Design the floor of a small racing quadcopter's frame, 200 a year. It ties four plastic arms together and carries the circuit boards.

Positions are in mm from the middle of the four motor axes, with y toward the tail. The arms lie on its top face. M3 button screws (head 5.7) come up from below at (±23.2, ±23.2), (±38.6, ±27.3) and (±27.3, ±38.6), and into 5 mm posts at (±14, ±66). Assembly pins need 7.5 holes at (±29.7, ±29.7). Boards take M3 on a 30.5 square about the middle. Cable ties pass at (±15, 46), and a camera holder's ties, up to 5 x 1.5, at (±8, -40.5).

In a crash an arm folds at about 5.2 N m, taken at its inner screw. The plate must survive that on its own. It lands in wet grass. Our shop can't cut carbon laminate.

The crash moment sets material and thickness. Each arm rests on a lobe 24 mm wide, which loses 3.2 mm to the inner screw hole. At 2 mm thick the section modulus is 20.8 x 2² / 6 = 13.9 mm³. 7075-T6 at 500 MPa then bears 6.9 N m, against the 5.2 asked. 6061-T6 would bear only about 3.8.

The lobe's corners run round the outer screws at a 4 mm radius, leaving 2.4 mm of metal outside each hole. Fillets of 8 and 3.5 mm lead the lobes into a 56 mm waist and a 36 mm spine. The nose is notched between its posts, where no screw needs metal.

The plate is routed from sheet. Screws enter from below, so every 0.3 mm lead-in is on the underside, and the plate is drilled, slotted and cut out that side up in one set-up. The 2 mm slots limit the cutter. Black anodising protects it in wet grass.

CAD program (build123d, mm):

```python
"""Bottom plate."""

from math import cos, radians, sin, sqrt
from build123d import *

ARM_ANGLES = (45, 135, 225, 315)
ROOT_RADIUS = 42  # middle of the frame to the middle of an arm root
ROOT_PITCH = 16  # side of the triangle of screws at an arm root
ROOT_HOLE_D = 7.5  # for an assembly pin, through the plate and the arm
END_POST_X = 14
END_POST_Y = 66
CLEARANCE_D = 3.2  # 0.2 of play; the screws' chamfered tips lead them through the arms
LEAD_IN = 0.3  # at the screw holes, under the heads
EAR_R = 4  # round the nose and tail posts
WAIST_W = 56
WAIST_FILLET = 8
LOBE_REACH = 52
LOBE_CROWN_R = 28
LOBE_CORNER_R = 4
LOBE_FILLET = 3.5  # where a lobe meets the spine
TIE_SLOT_W = 2
TIE_SLOT_L = 8
TIE_SLOT_X = 15
TIE_SLOT_Y = 46
BOTTOM_T = 2
NOTCH_DEPTH = 13.5
NOTCH_FILLET = 9
BOARD_PITCH = 30.5  # standard 30.5 x 30.5 M3 pattern of a flight controller stack
CAMERA_SLOT_L = 6  # as wide as the tie slots
CAMERA_SLOT_X = 8
CAMERA_SLOT_Y = -40.5
SPINE_W = 2 * (END_POST_X + EAR_R)
FORK_W = 2 * (END_POST_X - EAR_R)
END_Y = END_POST_Y + EAR_R
LOBE_W = ROOT_PITCH + 2 * LOBE_CORNER_R


def polar(radius, angle, centre=(0, 0)):
    return centre[0] + radius * cos(radians(angle)), centre[1] + radius * sin(radians(angle))


def root_screws(centre=(0, 0), angle=0):
    """The three screws of an arm root; the first lies toward the middle of the frame."""
    return [polar(ROOT_PITCH / sqrt(3), angle + turn, centre) for turn in (180, 300, 60)]


def pair(x, y):
    return [(-x, y), (x, y)]


ROOTS = [polar(ROOT_RADIUS, angle) for angle in ARM_ANGLES]
ARM_POSTS = [post for root, angle in zip(ROOTS, ARM_ANGLES) for post in root_screws(root, angle)]
NOSE_POSTS = pair(END_POST_X, -END_POST_Y)
END_POSTS = NOSE_POSTS + pair(END_POST_X, END_POST_Y)
POSTS = ARM_POSTS + END_POSTS
BOARD_HOLES = pair(BOARD_PITCH / 2, -BOARD_PITCH / 2) + pair(BOARD_PITCH / 2, BOARD_PITCH / 2)
TIE_SLOTS = pair(TIE_SLOT_X, TIE_SLOT_Y)
CAMERA_SLOTS = pair(CAMERA_SLOT_X, CAMERA_SLOT_Y)


def corners_at(sketch, x):
    """The corners of a sketch that lie at x on either side of the centre line."""
    return sketch.vertices().filter_by(lambda v: abs(abs(v.X) - x) < 1e-4)


def plate_outline(fork_depth, fork_fillet):
    """The plate's outline: spine, waist, four lobes and a notched nose."""
    with BuildSketch() as lobe:
        Rectangle(LOBE_REACH + LOBE_CORNER_R, LOBE_W, align=(Align.MIN, Align.CENTER))
        with Locations((LOBE_REACH - LOBE_CROWN_R, 0)):
            Circle(LOBE_CROWN_R, mode=Mode.INTERSECT)
        fillet(lobe.vertices().filter_by(lambda v: v.X > ROOT_RADIUS and abs(v.Y) > ROOT_PITCH / 2), LOBE_CORNER_R)
    with BuildSketch() as outline:
        Rectangle(SPINE_W, 2 * END_POST_Y)
        with Locations((0, END_POST_Y)):
            SlotOverall(SPINE_W, 2 * EAR_R)
        Rectangle(WAIST_W, WAIST_W)
        with PolarLocations(0, len(ARM_ANGLES), ARM_ANGLES[0]):
            add(lobe.sketch)
        fillet(corners_at(outline, WAIST_W / 2), WAIST_FILLET)
        fillet(corners_at(outline, SPINE_W / 2).filter_by(lambda v: abs(v.Y) < ROOT_RADIUS), LOBE_FILLET)
        with Locations((0, -END_Y)):
            RectangleRounded(FORK_W, 2 * fork_depth, fork_fillet, mode=Mode.SUBTRACT)
        with Locations(*NOSE_POSTS):
            Circle(EAR_R)
    return outline.sketch


with BuildPart() as plate:
    with BuildSketch():
        add(plate_outline(NOTCH_DEPTH, NOTCH_FILLET))
        with Locations(*TIE_SLOTS):
            SlotOverall(TIE_SLOT_L, TIE_SLOT_W, rotation=90, mode=Mode.SUBTRACT)
        with Locations(*CAMERA_SLOTS):
            SlotOverall(CAMERA_SLOT_L, TIE_SLOT_W, rotation=90, mode=Mode.SUBTRACT)
    extrude(amount=BOTTOM_T)
    with Locations(*[Location((x, y), (180, 0, 0)) for x, y in POSTS + BOARD_HOLES]):  # lead-ins on the underside
        CounterSinkHole(CLEARANCE_D / 2, CLEARANCE_D / 2 + LEAD_IN, counter_sink_angle=90)
    with Locations(*ROOTS):
        Hole(ROOT_HOLE_D / 2)

result = plate.part
```
